Job: hold the outer ring of a motor's rear bearing in its seat, without play, hot or cold. The encoder's sensor gap depends on it.

Requirements:
- Outer ring 28 mm outside and 22.9 mm inside; its face stands 0.2 mm proud of the aluminium boss round it when the bearing has its full width of 8 mm. Bearings may be up to 0.12 mm narrower, and the seat's depth varies by 0.03 mm either way.
- Three M3 threads in the boss at 18.3 mm radius, 120° apart.
- The bearing's inner ring, 17.1 mm across, turns and must not be touched.
- A circuit board lies 5 mm in front of the ring's face. Screw heads have to stay 2 mm away from it.
- Axial pull on the bearing: up to 98 N.
- Temperature about 105 °C.
- Quantity: 30,000 a year.

A rigid plate would go loose as aluminium and steel grow apart. This one works as a spring: the ring stands 0.2 mm proud, and the screws bend the plate down by that much. I estimate about 800 N of clamping at the full 0.2 mm. The narrowest bearing in the deepest seat stands only 0.05 mm proud, and heat takes up to 0.01 mm of that. About 160 N is then left, still over the 98 N pull but not by much. Both cases are still to be measured.

It is stamped from hard spring steel strip, 1.2 mm thick. With low screw heads of 1.65 mm that leaves about 2.2 mm to the board.

Three ears of 3.7 mm radius carry the screws. The 23.5 mm bore overlaps the outer ring and clears the inner one by 3.2 mm all round. At each ear the bore is cut back to 14.2 mm radius, just past the ring's edge. The plate thus presses between the screws, where it has length to bend, and not right beside them, where it would be stiff.

CAD program (build123d, mm):

```python
"""Bearing retainer."""

import math
from build123d import *

M3_CLEAR = 3.4
RETAINER_T, RETAINER_OD, RETAINER_ID, RETAINER_R, EAR_R = 1.2, 33, 23.5, 18.3, 3.7
RETAINER_ANGLES = (0, 120, 240)
SCALLOP_R, SCALLOP_TO = 10, 14.2  # the retainer's bore is cut back at each ear, so that it bears on the ring between the screws


def retainer_outline():
    with BuildSketch() as outline:
        Circle(RETAINER_OD / 2)
        with PolarLocations(RETAINER_R, len(RETAINER_ANGLES)):
            Circle(EAR_R)
        fillet([v for v in outline.vertices() if abs(math.hypot(v.X, v.Y) - RETAINER_OD / 2) < 1e-6], 2)
    return outline.face()


def retainer_bore():
    with BuildSketch() as bore:
        Circle(RETAINER_ID / 2)
        with PolarLocations(SCALLOP_TO - SCALLOP_R, len(RETAINER_ANGLES)):
            Circle(SCALLOP_R)
        fillet([v for v in bore.vertices() if abs(math.hypot(v.X, v.Y) - RETAINER_ID / 2) < 1e-6], 2)
    return bore.face()


with BuildPart() as retainer:
    with BuildSketch():
        add(retainer_outline())
        add(retainer_bore(), mode=Mode.SUBTRACT)
        with PolarLocations(RETAINER_R, len(RETAINER_ANGLES)):
            Circle(M3_CLEAR / 2, mode=Mode.SUBTRACT)
    extrude(amount=RETAINER_T)

result = retainer.part
```
